The upright column of a swinging handling machine needs a base that joins it to a turning steel disc. Origin: the swing axis on the disc's top; y points to the lift.

- Disc: flat, 365 mm across, with a cable bundle of 36 mm rising on the axis.
- Above, the base carries an upright plate, x ±111, y 22 to 42, with its rail face milled at y = 40. Behind it stand two 12 mm ribs at x = ±103, y −130 to 22.
- Rails and their sliding blocks, out to x ±94, pass the base in front of the rail face. So does a steel block that stands on the disc.
- A sheet cover surrounds it: 284 mm wide inside, from y = −142 to 79. It is fixed to the base.
- On its top the base also carries the cables' clamp, with two M4 screws at x = ±36, y = 0; a circuit board on four M3 standoffs, 67 × 39 mm apart round x = −20, y = −80; and two M4 earth screws, at (−45, −25) and (80, −100).
- Worst load: 6.6 kN m of twist, when the swing hits its buffer.
- 60 a year, in a hot, dusty forge.

Twist sets the joint. Six M10 screws stand about 138 mm from the axis. At some 50 kN each and a friction of 0.15 they hold 6.2 kN m, and two 8 mm locating pins take the rest. The plate is 24 mm S235: steel, because plate and ribs are welded to it, and thick enough for M4 threads in its edges for the cover.

It is laser-cut to 283 × 215 mm, which leaves 0.5 mm a side in the cover. A window of 56 × 62 mm passes the cables.

The front is notched 194 mm wide, back to y = 39. Rails, blocks and the steel block pass there. As the notch ends 1 mm behind the rail face, a cutter that mills this face after welding can run out freely.

The underside is faced, and the holes are drilled and reamed, in the welded frame. Welding can then no longer move them.

CAD program (CadQuery, mm):

```python
"""Column foot."""

import math
import cadquery as cq

SHEET = 2
LOOSE = 0.5
LUG_T = 0.8
COLUMN_EARTHS = ((-45, -25), (80, -100))
JUNCTION_SIZE = (76, 48)
BOARD_EDGE = 4.5
SWING_BORE = 56
BORE_CLAMP_L = 88
COLUMN_W = 288
COLUMN_FACE = 81
COLUMN_INNER = COLUMN_W - 2 * SHEET
FRAME_BACK, FRAME_FACE, COLUMN_FOOT_T = -140, 75, 24
RAIL_SEAT_Y = 40
RIB_X = 97
PITCH = {4: 0.7}
CLEARANCE = {10: 11}
BOTH = (-1, 1)

TAP_LEAD = math.ceil(3.5 * PITCH[4])  # room past the screws' tips for the tap's lead

BORE_CLAMP_HOLES = [(i * (BORE_CLAMP_L / 2 - 8), 0) for i in BOTH]
FOOT_SCREWS = [(i * x, y) for i in BOTH for x, y in ((60, -122), (126, -60), (126, 58))]
SHELL_SCREWS = [(60, 16), (-114, 16)]
COLUMN_DOWELS = [(i * 126, -34) for i in BOTH]
COLUMN_BOARD_SCREWS = [
    (-20 + i * (JUNCTION_SIZE[0] / 2 - BOARD_EDGE), -80 + j * (JUNCTION_SIZE[1] / 2 - BOARD_EDGE))
    for i in BOTH
    for j in BOTH
]

plate = (
    cq.Workplane("XY", origin=(0, FRAME_BACK, 0))
    .box(COLUMN_INNER - 2 * LOOSE, FRAME_FACE - FRAME_BACK, COLUMN_FOOT_T, centered=(True, False, False))
    .edges("|Z")
    .fillet(6)
)

swing_opening = (
    cq.Workplane("XY", origin=(0, -SWING_BORE / 2 - 6, 0))
    .box(SWING_BORE, SWING_BORE + 6, COLUMN_FOOT_T, centered=(True, False, False))
    .edges("|Z")
    .fillet(14)
)

# passes the rails and their blocks
rail_opening = (
    cq.Workplane("XY", origin=(0, RAIL_SEAT_Y - 1, 0))
    .box(2 * RIB_X, COLUMN_FACE - RAIL_SEAT_Y + 1, COLUMN_FOOT_T, centered=(True, False, False))
    .edges("|Z and <Y")
    .fillet(3)
)

# Threads for the shell screws, in from both sides
shell_depth = 10 + TAP_LEAD
shell_holes = (
    cq.Workplane("YZ", origin=(COLUMN_W / 2 - shell_depth, 0, 0))
    .pushPoints(SHELL_SCREWS)
    .circle(4 / 2)
    .extrude(shell_depth)
)

foot = (
    plate.cut(swing_opening)
    .cut(rail_opening)
    .faces(">Z")
    .workplane(origin=(0, 0, COLUMN_FOOT_T))
    .pushPoints(FOOT_SCREWS)
    .hole(CLEARANCE[10])
    .pushPoints(BORE_CLAMP_HOLES)
    .hole(4)
    .pushPoints(COLUMN_EARTHS)
    .hole(4, 6 + TAP_LEAD - LUG_T)
    .pushPoints(COLUMN_DOWELS)
    .hole(8)
    .pushPoints(COLUMN_BOARD_SCREWS)
    .hole(3, 9)
    .cut(shell_holes)
    .cut(shell_holes.mirror("YZ"))
)

result = foot
```
